- Repeated segment of a flexible busbar element's casing. The chain curves sideways by hand, stays stiff on edge and keeps fingers out at every angle. 150,000 a year.
- Datum: first pivot axis, mid-height. The second pivot is 14.8 mm on. Joints stop at 15 degrees either way.
- First pivot: the neighbour has 7 mm eyes in 2 mm arms, undersides 88 mm apart. Its mouth is 14.7 mm deep inside and ends 1 mm past the pivot.
- Second pivot: the neighbour has 6.75 mm pins, 1.2 mm high, on faces 87.6 mm apart. Its tube is 13.4 mm deep, with a 16.2 mm deep shoulder 3.25 mm past the pivot.
- On the pivot plane run four 8.9 mm cables at heights ±6.5 and ±19.5, threaded with 10 mm wide terminals on, and a 7.3 mm earth cable at -31, threaded with an 11 mm wide ring lug on.
- Hanging loads each pin with 42 N. In a fault, neighbouring cables repel with 3,015 N/m.
- Indoors, 35 C, flame class V0.

At 150,000 a year, moulding in PA6 V0 pays for its tool and forms pins, snap ears and cable guides in one piece. Two slides make the pins and eyes.

- **Bend:** a spigot turns inside the next bell. The bell's mouth starts 2.25 mm from the spigot's shoulder and reaches it at 15 degrees. The radius is then 14.8 / (2 sin 7.5°) = 57 mm.
- **Snap:** an ear must lift 1 mm over its pin. Slits 1 mm wide free it from the tabs beside it, and the pin's top slopes to lift it.
- **Pull:** each 7 mm eye is set back 0.125 mm, half its play, so the pin already bears at the 14.8 mm pitch.
- **Rungs:** five rungs part the cables. A fault puts 3,015 x 0.0148 = 45 N on one. At 6 x 1.6 mm over 11 mm that is 45 x 11/8 / (6 x 1.6²/6) = 24 MPa, or about 27 with its rounded edges. The ways between them, 10.8 x 11.4 mm, pass a finished terminal. The earth lug passes on edge below the last rung, where the way is 14.9 mm high.

The part in CadQuery (millimetres):

```python
"""Link."""

import math

import cadquery as cq

HEIGHT = 92
TOP, BACK = HEIGHT / 2, 9.5
WALL = 2
DRAFT = 0.6
PLAY = 0.3
ROOT_R = 0.5
POLE_PITCH = 13
POLES = {net: (1.5 - i) * POLE_PITCH for i, net in enumerate(["N", "L1", "L2", "L3"])}
PITCH = 14.8
SLAT_X, SLAT_L, SLAT_Y, SLAT_Z, LINK_WALL = 10.1, 11.4, 8.75, 43.2, 1.4
SPIGOT_X, SPIGOT_Y, SPIGOT_Z, BELL_X, BELL_Y = -2, 6.7, 43.8, 6, SLAT_Y - LINK_WALL
EAR_Z, EAR_R, TAB_L, TAB_Y, TAB_Z = 44, 7, 5.8, 8, 42
STOP_X, STOP_Y, BORE_Y, BORE_R, RUNG_X, RUNG_L, RUNG_T = 3.25, 8.1, 5.5, 1, 1.8, 6, 1.6
EYE_D, PIN_D, PIN_H, TONGUE_D = 7, 6.75, 1.2, 8.4
EYE_SHIFT = (EYE_D - PIN_D) / 2
PIN_RAMP_L, PIN_RAMP_H, LEAD_L, LEAD_H = 6.5, 1.1, 1, 0.5
SIDES = (1, -1)


def across(x):
    """The plane (y, z) at x; it faces right."""
    return cq.Workplane("YZ", origin=(x, 0, 0))


def level(z):
    return cq.Workplane("XY", origin=(0, 0, z))


def pad(x, u, v, depth, taper=0):
    """Extrudes the rectangle that spans u and v; a single number spans both sides of the middle."""
    u, v = (s if isinstance(s, tuple) else (-s, s) for s in (u, v))
    return (
        across(x)
        .center(sum(u) / 2, sum(v) / 2)
        .rect(u[1] - u[0], v[1] - v[0])
        .extrude(depth, taper=taper)
    )


def make_spigot(root):
    """The narrow end of a link, with a pin at top and bottom."""
    # the pin's top slopes as the lifted ear does
    left, top = -PIN_D / 2, SPIGOT_Z + PIN_H
    ramp = (
        cq.Workplane("XZ")
        .polyline([(left, top), (left, top - PIN_RAMP_H), (left + PIN_RAMP_L, top)])
        .close()
        .extrude(PIN_D, both=True)
    )
    return (
        level(SPIGOT_Z)
        .circle(PIN_D / 2)
        .extrude(PIN_H)
        .cut(ramp)
        .union(level(SPIGOT_Z).circle(TONGUE_D / 2).extrude(-WALL))
        .mirror("XY", union=True)
        .union(pad(root, SPIGOT_Y, SPIGOT_Z, SPIGOT_X - root, DRAFT))
        .union(pad(root, STOP_Y, SLAT_Z - PLAY, STOP_X - root, DRAFT))  # ends the swing of the next bell
        .cut(pad(SPIGOT_X, BORE_Y, SPIGOT_Z - WALL, root - SPIGOT_X, DRAFT))
    )


def make_rungs(x):
    """Rounded rungs keep the conductors apart against fault forces; their ways, 10.8 x 11.4, pass a cable's terminal."""
    return (
        cq.Workplane("XZ", origin=(x, 0, 0))
        .rarray(POLE_PITCH, POLE_PITCH, 1, len(POLES) + 1)
        .slot2D(RUNG_L, RUNG_T)
        .extrude(BORE_Y + PLAY, both=True)
    )


def make_ear(root, pivot):
    """A free arm that snaps over the next pin. The eye's far rim takes a pull, the round nose a push."""
    neck, nose = root + LINK_WALL + ROOT_R, pivot + EAR_R
    plan = (
        level(TAB_Z)
        .moveTo(root, -TAB_Y)
        .lineTo(neck, -TAB_Y)
        .threePointArc((neck - ROOT_R, -EAR_R - ROOT_R), (neck, -EAR_R))
        .lineTo(pivot, -EAR_R)
        .threePointArc((nose, 0), (pivot, EAR_R))
        .lineTo(neck, EAR_R)
        .threePointArc((neck - ROOT_R, EAR_R + ROOT_R), (neck, TAB_Y))
        .lineTo(root, TAB_Y)
        .close()
        .moveTo(pivot - EYE_SHIFT, 0)
        .circle(EYE_D / 2)
        .extrude(TOP - TAB_Z)
    )
    # the underside has draft and is level with EAR_Z at the pivot
    slope = math.tan(math.radians(DRAFT))
    side_view = (
        cq.Workplane("XZ")
        .polyline(
            [
                (root, EAR_Z - (pivot - root) * slope),
                (nose, EAR_Z + EAR_R * slope),
                (nose, TOP),
                (root, TOP),
            ]
        )
        .close()
        .extrude(BACK, both=True)
    )
    # lead-in for the pin
    lead = (
        cq.Workplane("XZ")
        .polyline([(nose, EAR_Z), (nose, EAR_Z + LEAD_H), (nose - LEAD_L, EAR_Z)])
        .close()
        .extrude(EAR_R, both=True)
    )
    return plan.intersect(side_view).cut(lead)


root, mouth = SLAT_X - TAB_L / 2, SLAT_X + SLAT_L / 2
link = pad(root, BACK, (TAB_Z, TOP), TAB_L).mirror("XY", union=True)
for side in SIDES:
    link = link.union(pad(SLAT_X, SLAT_Y, SLAT_Z, side * SLAT_L / 2, DRAFT))
link = link.union(pad(BELL_X, SPIGOT_Y, SPIGOT_Z, root - BELL_X))
# the bell, open up to the ears where the next spigot swings
link = link.cut(pad(mouth, BELL_Y, SPIGOT_Z - LINK_WALL + 0.1, BELL_X - mouth, DRAFT))
link = link.cut(pad(mouth, BELL_Y, EAR_Z, root + LINK_WALL - mouth, DRAFT))
# slits free the ears from the tabs
slit = pad(root + LINK_WALL, TAB_Y, (SLAT_Z, TOP), TAB_L)
link = link.cut(slit).cut(slit.mirror("XY"))
link = link.cut(pad(0, SPIGOT_Y - PLAY, SLAT_Z - PLAY, BELL_X))
link = link.union(make_spigot(BELL_X))
# the upright edges where the bore meets the bell
link = link.edges(
    cq.selectors.BoxSelector((BELL_X - PLAY, -BORE_Y, -1), (BELL_X + PLAY, BORE_Y, 1))
).fillet(BORE_R)
link = link.union(make_rungs(RUNG_X))
ear = make_ear(root, PITCH)
link = link.union(ear).union(ear.mirror("XY"))

result = link
```
